This ring surrounds a 108 mm propeller under the stern of a survey boat and carries the whole thruster from the hull. The datum is the propeller's axis, at the front of four struts that hold the motor. The strut tips are 10 mm wide, 12 mm long and end at 61 mm radius, 45 degrees either side of vertical above and below; each takes an M3 screw 6.5 mm aft. The blades are centred 28 mm aft. The hull's bracket has a flat face 73 mm above the axis, with four M5 screws on a 22 mm square centred 41 mm aft. A guard bar passes 68 mm below the axis. Thrust reaches 250 N along the axis, in salt water with weed and grit. Yearly need: 50.

The duct's curved section, strut pockets and mounting pad would take three set-ups to mill and a costly mould to inject. At 50 a year I print it in PA12, which doesn't corrode.

The throat is 111 mm across, 1.5 mm clear of the blade tips. It opens to 121 mm at the rounded entry and 114 mm at the exit, over a length of 70 mm. The outside is about 66 mm in radius at its widest, inside the guard.

The strut pockets are open to the front, so the ring slides on over the motor from behind, and their screw heads are sunk. On top a 38 mm square pad meets the bracket, with 6 mm holes, 12 mm deep, for threaded inserts. Thrust 73 mm below that face pulls on the loaded pair with 250 x 73 / 22 = 830 N, or 415 N per insert. That is the figure to prove by a pull test.

The model, in FreeCAD:

```python
"""Nozzle. z runs aft along the propeller's axis, from 14 mm ahead of the struts' front; x points up."""

import FreeCAD as App
import Part
from FreeCAD import Vector

STRUT_ANGLES, STRUT_TIP, STRUT_WIDTH, STRUT_Z = (45, 135, 225, 315), 61, 10, (14, 26)
STRUT_SCREW_Z, STRUT_SEAT = 20.5, 63.5
NOZZLE_INSIDE = ((60.5, 14), (56.8, 19), (55.5, 30), (55.5, 52), (57, 84))  # radius, z
NOZZLE_OUTSIDE = ((59.5, 84), (64, 52), (66, 26), (64.8, 17))
PAD_X = 73
PAD_SCREWS = [(y, z) for y in (-11, 11) for z in (44, 66)]


def profile_points(points):
    return [Vector(r, 0, z) for r, z in points]


def spline(points, start, end):
    """A curve through the points, with its directions at both ends."""
    curve = Part.BSplineCurve()
    curve.interpolate(Points=profile_points(points), InitialTangent=start, FinalTangent=end)
    return curve


def at_struts(shape):
    """A copy of the shape, drawn along x, at each strut."""
    return [shape.rotated(Vector(0, 0, 0), Vector(0, 0, 1), angle) for angle in STRUT_ANGLES]


def bore(point, d, depth, proud=1):
    """The cutter of a hole along x, from proud above the point to depth below."""
    return Part.makeCylinder(d / 2, depth + proud, point - Vector(depth, 0, 0), Vector(1, 0, 0))


# The outside runs smoothly round the front edge into the inside, as one curve
skin = spline(NOZZLE_OUTSIDE + NOZZLE_INSIDE[:1], Vector(0.16, 0, -1), Vector(-1, 0, 0))
skin.join(spline(NOZZLE_INSIDE[:3], Vector(-1, 0, 0), Vector(0, 0, 1)))
inside = Part.makePolygon(profile_points(NOZZLE_INSIDE[2:] + NOZZLE_OUTSIDE[:1]))
profile = Part.Face(Part.Wire([skin.toShape()] + inside.Edges))
nozzle = profile.revolve(Vector(0, 0, 0), Vector(0, 0, 1), 360)

pad_back = NOZZLE_INSIDE[-1][0] + 0.5
pad_z = (PAD_SCREWS[0][1] + PAD_SCREWS[1][1]) / 2
pad = Part.makeBox(PAD_X - pad_back, 38, 38, Vector(pad_back, -19, pad_z - 19))
pad = pad.makeFillet(8, [e for e in pad.Edges if e.BoundBox.XLength > 1])
nozzle = nozzle.fuse(pad)

slot_width = STRUT_WIDTH + 0.4
slot = Part.makeBox(12, slot_width, 20, Vector(STRUT_TIP + 0.1 - 12, -slot_width / 2, STRUT_Z[1] - 20))
nozzle = nozzle.cut(at_struts(slot))
nozzle = nozzle.cut(at_struts(bore(Vector(STRUT_TIP, 0, STRUT_SCREW_Z), 3.4, 1, 10)))
nozzle = nozzle.cut(at_struts(bore(Vector(STRUT_SEAT, 0, STRUT_SCREW_Z), 6.6, 0, 10)))
nozzle = nozzle.cut([bore(Vector(PAD_X, y, z), 6, 12) for y, z in PAD_SCREWS])

result = nozzle
Part.show(result)
```
